A tractor's bumper swings on an upright pivot and is centred by one compression spring, held at each end by a fixed support. Heights are from the base plate, distances from the pivot. The spring is 16 mm in diameter and lies crosswise, 40 mm from the pivot and 23 mm up. A flat tongue, 6 mm thick and at the same height, reaches to 64 mm and sweeps ±8° right through the support while it presses on the spring. The spring pushes with 27 N at rest and 37 N at full swing. The base plate turns up into a wall 79 mm from the pivot, with a 4 mm inner bend radius. With four in each tractor, 240 a year are needed; the spot is wet and dusty.

The support has to stop the spring yet let the tongue pass through the same spot. A slot narrower than the spring does both. I cut it 8 mm high: the 6 mm tongue has 1 mm above and below, and the 16 mm spring still overlaps the steel by 4 mm on each side.

The piece is flat 4 mm S235, laser-cut, 51 mm long and 40 mm high. The slot is open toward the pivot and runs 42 mm deep, past the tongue's tip.

The upper prong is the weaker one, 13 mm high. Half of 37 N, 30 mm from the slot's end, gives 0.56 N m on 13 × 4² / 6 = 35 mm³, or 16 MPa.

A 20 mm tab underneath drops into the base plate and sets the position before welding, so no jig is needed. The lower corner next to the wall is cut off by 5 mm to clear the base's bend.

The part in CadQuery (millimetres):

```python
"""Spring fork. Two stand in the base, the spring's length apart. The tongue swings through their slots; their prongs stop the spring's ends."""

import cadquery as cq

PLATE = 4
TOWER_X = 195
PIVOT_X = 278
PIVOT_Z = 129
TONGUE_Z = 152
SPRING_X = 238
SPRING_D = 16
FORK_H, FORK_SLOT, FORK_SLOT_X, FORK_TAB_X, FORK_TAB_L = 40, 8, 208, 228, 20

root, tip, slot_end = TOWER_X - PIVOT_X + PLATE, SPRING_X - PIVOT_X + SPRING_D / 2 + 4, FORK_SLOT_X - PIVOT_X

tab = cq.Workplane("XY", origin=(FORK_TAB_X - PIVOT_X, 0, -PLATE / 2)).box(FORK_TAB_L, PLATE, PLATE)
slot = (
    cq.Workplane("XZ", origin=(tip, 0, TONGUE_Z - PIVOT_Z))
    .slot2D(2 * (tip - slot_end), FORK_SLOT)
    .extrude(PLATE, both=True)
)
fork = (
    cq.Workplane("XZ")
    .polyline([(root + 5, 0), (tip, 0), (tip, FORK_H), (root, FORK_H), (root, 5)])
    .close()
    .extrude(PLATE / 2, both=True)
    .union(tab)
    .cut(slot)
)

result = fork
```
